A four-wheeled toy of 520 g steers by driving its front wheels at different speeds. The rear wheels roll freely but cannot swivel, so in a turn they are dragged sideways across the floor. This part is the running band of a rear wheel.
- The running diameter is 33 mm.
- Sideways friction on hard floors must stay below 0.25, or the front wheels cannot turn the toy.
- The wheel is a plastic ball in two halves, pressed together over the band. The groove between them has a floor of 26.6 mm diameter, 3 mm wide, but open over its middle 2.2 mm: the halves do not meet, they stop against the band. That leaves 0.4 mm of floor on each side. Beyond that it steps up to ledges of 29.2 mm diameter, and is 5 mm wide between the flanks, which end at 32 mm diameter.
- The band must not come out when children pick at it.
- Each band carries about 1.3 N, and knocks when the toy is dropped.
- Two per toy: 200,000 a year.

Rubber is the usual choice for a wheel band and the wrong one here, with a friction around 0.6. Acetal slides on hard floors at about 0.2, wears slowly and takes knocks. The exact friction on real floors is to be tested.

The section is a T. A 3 mm wide foot reaches down between the ledges, and the 5 mm wide band rests above them. Once the halves are pressed together, the band cannot be levered out sideways. A hard ring cannot stretch over its seat as rubber does, so its inner diameters are 0.15 mm larger than the groove's.

The outside bows by 0.25 mm, from 33 mm at the middle to 32.5 mm at the edges. The ring touches the floor on its crown, and its edges are less likely to catch while it skids. It still stands proud of the ball, which never touches a flat floor. It is injection moulded, parted round the middle.

The part in CadQuery (millimetres):

```python
"""Skid ring. The band of a rear ball is hard and slippery, so that it skids sideways when the front wheels turn the toy."""

import cadquery as cq

WHEEL_R = 16.5
PLAY = 0.15
TREAD_W = 5
TREAD_SEAT_R = 13.3
TREAD_STEP_R = 14.6
TREAD_FOOT_W = 3


def wheel_band(play):
    """The black band of a ball, with that play on its seat."""
    seat, step, foot, side = TREAD_SEAT_R + play, TREAD_STEP_R + max(play, 0.02), TREAD_FOOT_W / 2, TREAD_W / 2
    return (
        cq.Workplane("XZ")
        .moveTo(WHEEL_R - 0.25, -side)
        .threePointArc((WHEEL_R, 0), (WHEEL_R - 0.25, side))
        .lineTo(step, side)
        .lineTo(step, foot)
        .lineTo(seat, foot)
        .lineTo(seat, -foot)
        .lineTo(step, -foot)
        .lineTo(step, -side)
        .close()
        .revolve(360, (0, 0, 0), (0, 1, 0))
    )


result = wheel_band(PLAY / 2)
```
